- Cushions the strap that pulls a walker's thigh forward, just above the knee.
- Datum: the thigh's axis and the strap's middle line at the back of the leg.
- The thigh is 140 mm across, over clothes.
- The strap is 38 mm wide webbing. Its inner face runs at 76 mm radius, and the pad is bonded to it.
- A front pad ends 62° either side of the datum.
- The strap pulls with up to 54 N, once a stride.
- Sweat and frequent wiping; the leg bends and the muscle swells under it.
- 1,000 a year.

A bare 38 mm strap would cut into the back of the thigh, so the pad's work is to spread the pull. It is foam, 6 mm thick, which fills the space between thigh and strap. I die-cut it flat and curve it warm over a form to 70 mm inside radius, so that it lies on the leg without creasing.

It wraps 46° to either side, about 117 mm along the curve, and stops 16° short of the front pad. It is 96 mm high in the middle and tapers to 28 mm at its ends, with 12 mm corner radii. That is nearly twice the area of the strap alone over the same length, but not all of it bears. Soft foam carries the pull only under the strap and about its own thickness beyond each edge, so some 50 mm of the height works, and less at the ends. The bearing area is therefore about a quarter more than the bare strap's. With 27 N in each end of the strap, the leg feels about 27 / (70 x 50) = 0.008 N/mm² at the peak of a stride, against 0.010 N/mm² under the bare strap. The foam further out carries next to nothing; it keeps the strap's edges off the leg when the strap tilts.

CAD program (build123d, mm):

```python
"""Rear pad."""

import math
from build123d import *

THIGH_R = 70
PAD_T = 6
REAR_PAD = [(0, 48), (15, 46), (30, 34), (46, 14)]


def polar(radius, angle):
    return radius * math.cos(math.radians(angle)), radius * math.sin(math.radians(angle))


def eased(rows, at):
    """The values of a table at a place between its rows, on a curve that doesn't overshoot."""
    k = max(i for i in range(len(rows) - 1) if rows[i][0] <= at)
    span = rows[k + 1][0] - rows[k][0]
    t, values = (at - rows[k][0]) / span, []
    for column in range(1, len(rows[0])):
        rates = [(b[column] - a[column]) / (b[0] - a[0]) for a, b in zip(rows, rows[1:])]
        slopes = [0, *(2 * p * q / (p + q) if p * q > 0 else 0 for p, q in zip(rates, rates[1:])), rates[-1]]
        values.append((1 - t) ** 2 * ((1 + 2 * t) * rows[k][column] + t * span * slopes[k])
                      + t * t * ((3 - 2 * t) * rows[k + 1][column] + (t - 1) * span * slopes[k + 1]))
    return values


def wrapped(panels, depth, thickness, corner=0):
    """A soft sheet; each of its panels is lofted through stations (plane, low, high)."""
    with BuildPart() as sheet:
        for stations in panels:
            for plane, low, high in stations:
                with BuildSketch(plane), Locations((depth, low)):
                    Rectangle(thickness, high - low, align=Align.MIN)
            loft()
        if corner:
            ends = [plane.from_local_coords((depth + thickness / 2, h)) for plane, *heights in (panels[0][0], panels[-1][-1]) for h in heights]
            fillet([min(sheet.edges(), key=lambda e: (e @ 0.5 - end).length) for end in ends], corner)
    return sheet.part


rows = REAR_PAD
steps = 8
corner = 12

stations = []
for k in range(-steps, steps + 1):
    angle = rows[-1][0] * k / steps
    half, = eased(rows, abs(angle))
    stations.append((Plane(polar(THIGH_R, angle), x_dir=polar(1, angle), z_dir=polar(1, angle - 90)), -half, half))

result = wrapped([stations], 0, PAD_T, corner)
```
